Yearly need: 10,000 cranks that load the two springs of a snap-action switch. Each turns 90° about x. In mm from where x meets the spindle's axis: x right, y back, z up.

- Pinion on the y axis, in front: five mitre teeth, module 2, 14 to a full circle, 20°, y -16.8 to -10.8; ratio 1:1.
- Housing, PA6-GF30: 25 mm bore, x -22 to -20. Hollows 9 wide at radius 16, cut in a ring of radius 13.5 to 19.7, x -20 to -1.4, stop the crank 41° above and below straight back, against 13.6 N m.
- Two spring rods, x -1 to 1, push with up to 283 N each on 5.05 mm pins at radius 16. At OFF these stand 41° below straight back and 49° above straight ahead. Pin shanks: x -11.2 to -1.2.
- Cross shaft: 5.9 round end, x -4 to 8, turning freely.
- Add-on: 7 mm square drive from the left.

Greased, dry cabinet.

Gear, crank, bearing and coupling meet in one piece, which would take many cuts from bar. Metal injection moulding in 42CrMo4 forms it whole. Only the two pin holes are drilled and reamed after sintering, since a press fit of 5.05 in 5.03 mm needs a truer hole. In a 5.0 mm hole, 0.05 mm of interference would put some 1,300 MPa of hoop stress into the 2 mm wall of the boss, which would yield and might split. The 5.03 mm hole leaves 0.02 mm and some 540 MPa. Together with the pin's pressure of 285 MPa this loads the bore like a pull of some 730 MPa, and as sintered the steel yields at some 400 MPa. So the crank is hardened and tempered, to some 320 HV, before the holes are drilled; it then yields at some 850 MPa. Zinc plating also comes before the holes, since some 5 µm of zinc on their walls would add 0.01 mm to the interference, half as much again.

Six teeth serve the quarter turn, which is 3.5 pitches.

The pins need bosses 15.8 mm long to reach the rods' plane from the flange. These grip each pin for 10 mm and also serve as stops, against 13.6 N m / 16 mm = 850 N. This does not spread over all 15.6 mm of boss in the hollow: the boss's 0.6° draft leaves at least 0.16 mm of gap at its free end, so the load bears mostly near the flange. If the flange's arm took it all, 2.8 mm thick and bearing over some 6 mm, that would be 850 / (2.8 × 6) = 51 MPa, which the housing's glass-filled nylon withstands. Webs 2.6 mm thick tie them to the hub against the springs.

A 24.8 mm journal runs in the housing wall. The square recess in it is 7.5 mm at the mouth and narrows to 7.0. Four pockets round it thin the section for sintering. From the other end a 6.05 mm bore, widening outward, takes the shaft.

CAD program (build123d, mm):

```python
"""Crank sector. Driven bevel sector and spring crank; its end is the side coupling."""

from math import acos, cos, pi, radians, sin, sqrt, tan
from build123d import *

X = Vector(1, 0, 0)
Z = Vector(0, 0, 1)
ADD, CUT = Mode.ADD, Mode.SUBTRACT
DRAFT, CAST_DRAFT = 0.6, 1.5
WALL = 2
THROW = 90
MODULE, TEETH, TOE, HEEL, GEAR_R = 2, 14, 10.8, 17, 15.3
CRANK_R = 16
DEAD_CENTRE = 86
PIN_BORE = 5.03  # reamed after plating, for a press fit on pins of 5.05
PIN_BOSS = 9
ROD_T = 2
COLLAR_X = ROD_T / 2 + 0.2
DRIVER_X = 8
STUB_D = 5.9
STUB_L = 12
MECH_LEFT = 22
COUPLING_D, COUPLING_SQUARE = 25, 7


def polar(r, angle):
    return r * cos(radians(angle)), r * sin(radians(angle))


PIN_ANGLES = [end * DEAD_CENTRE + THROW / 2 for end in (1, -1)]
PINS = [polar(CRANK_R, a) for a in PIN_ANGLES]


def side(x):
    """A sketch plane whose axes are y and z."""
    return Plane.YZ.offset(x)


def pull(way, mode=ADD, draft=DRAFT):
    """Extrudes the last sketch by a vector, its walls drawn in by the draft."""
    bodies = []
    for body in extrude(amount=way.length, dir=way.normalized(), mode=Mode.PRIVATE).solids():
        root, *walls, _ = body.faces().sort_by(Axis((0, 0, 0), way))
        bodies.append(body.draft(walls, Plane(root.center(), z_dir=way), draft) if draft else body)
    add(bodies, mode=mode)


def discs(d, *places, mode=ADD):
    with Locations(*places or [(0, 0)]):
        Circle(d / 2, mode=mode)


def outline(points, r=0, mode=ADD):
    with BuildSketch() as shape:
        area = sum(a[0] * b[1] - a[1] * b[0] for a, b in zip(points, points[1:] + points[:1]))
        Polygon(*(points if area > 0 else points[::-1]), align=None)
        if r:
            fillet(shape.vertices(), r)
    add(shape.sketch, mode=mode)


def bevel_sector(count, heel):
    """Involute mitre teeth about z, their apex at the origin, centred on +x."""
    pitch_r, step = MODULE * TEETH / 2, 360 / TEETH
    r0 = pitch_r * sqrt(2)
    base = r0 * cos(radians(20))

    def flank(r):
        involute = [tan(a) - a for a in (radians(20), acos(base / r))]
        angle = (pi * MODULE / 2 - 0.2) / (2 * r0) + involute[0] - involute[1]
        return r * cos(angle) - r0, r * sin(angle)

    arc = [flank(r) for r in (base + 0.05, r0 + 0.2, r0 + 0.9 * MODULE)]
    root = (-1.6 * MODULE, arc[0][1] + 0.05)
    with BuildPart() as tooth:
        for size in (0.6, 1.4):
            with BuildSketch(Plane((size * pitch_r, 0, size * pitch_r), (1, 0, -1), (1, 0, 1))):
                with BuildLine():
                    one, other = ([(size * u, size * s * v) for u, v in (root, *arc)] for s in (1, -1))
                    ThreePointArc(one[1:])
                    ThreePointArc(other[1:])
                    Polyline(one[1], one[0], other[0], other[1])
                    Line(one[3], other[3])
                make_face()
        loft(ruled=True)
    slope = (r0 - 1.25 * MODULE) / (r0 + 1.25 * MODULE)
    spread = step * (count - 1) / 2
    with BuildPart() as sector:
        with Locations((0, 0, 13.5)):
            Cone(slope * 9, slope * 18, 9, rotation=(0, 0, 180))
        with PolarLocations(0, count, -spread, step * count):
            add(tooth.part)
        with BuildSketch(Plane.XY.offset(heel)):
            outline([(0, 0), polar(40, -spread - 11), (40, 0), polar(40, spread + 11)])
            discs(2 * GEAR_R, mode=Mode.INTERSECT)
        pull(Z * (TOE - heel), Mode.INTERSECT, 2)
    return sector.part


flange, end = WALL + 0.2 - MECH_LEFT, 0.1 - MECH_LEFT
with BuildPart() as crank:
    add(Plane((0, 0, 0), (0, -1, -1), -X).location * bevel_sector(6, HEEL))
    with BuildSketch(side(-HEEL)):
        discs(COUPLING_D + 1.4)
        for pin in PINS:
            SlotCenterPoint(Vector(pin) / 2, pin, PIN_BOSS)
    pull(X * (flange + HEEL), draft=1)
    with BuildSketch(side(flange)):
        discs(COUPLING_D - 0.2)
    pull(X * (end - flange), draft=CAST_DRAFT)
    with BuildSketch(side(-HEEL)):
        discs(13.6)
    pull(X * (HEEL + DRIVER_X - 0.2), draft=1)
    with BuildSketch(side(-HEEL)):
        discs(PIN_BOSS, *PINS)
    pull(X * (HEEL - COLLAR_X))
    with BuildSketch(side(-HEEL)):  # webs carry the spring force from the bosses to the hub
        for pin in PINS:
            SlotCenterPoint(Vector(pin) / 2, pin, 2.6)
    pull(X * (HEEL - 5.5), draft=1)
    with BuildSketch(side(end)):  # four pockets between the spokes
        discs(21.4)
        discs(13, mode=CUT)
        with PolarLocations(0, 2, 0, 180):
            Rectangle(COUPLING_D, 2.4, mode=CUT)
    pull(X * 3.4, CUT, 3)
    with BuildSketch(side(end)):
        Rectangle(COUPLING_SQUARE + 0.5, COUPLING_SQUARE + 0.5, 45)
    pull(X * 14.5, CUT, 1)
    with BuildSketch(side(DRIVER_X - STUB_L - 0.3)):  # the cross shaft's round end runs in here
        discs(STUB_D + 0.15)
    pull(X * (STUB_L + 1), CUT, -DRAFT)
    with BuildSketch(side(0)):
        discs(PIN_BORE, *PINS)
    pull(X * -MECH_LEFT, CUT, 0)

result = crank.part
```
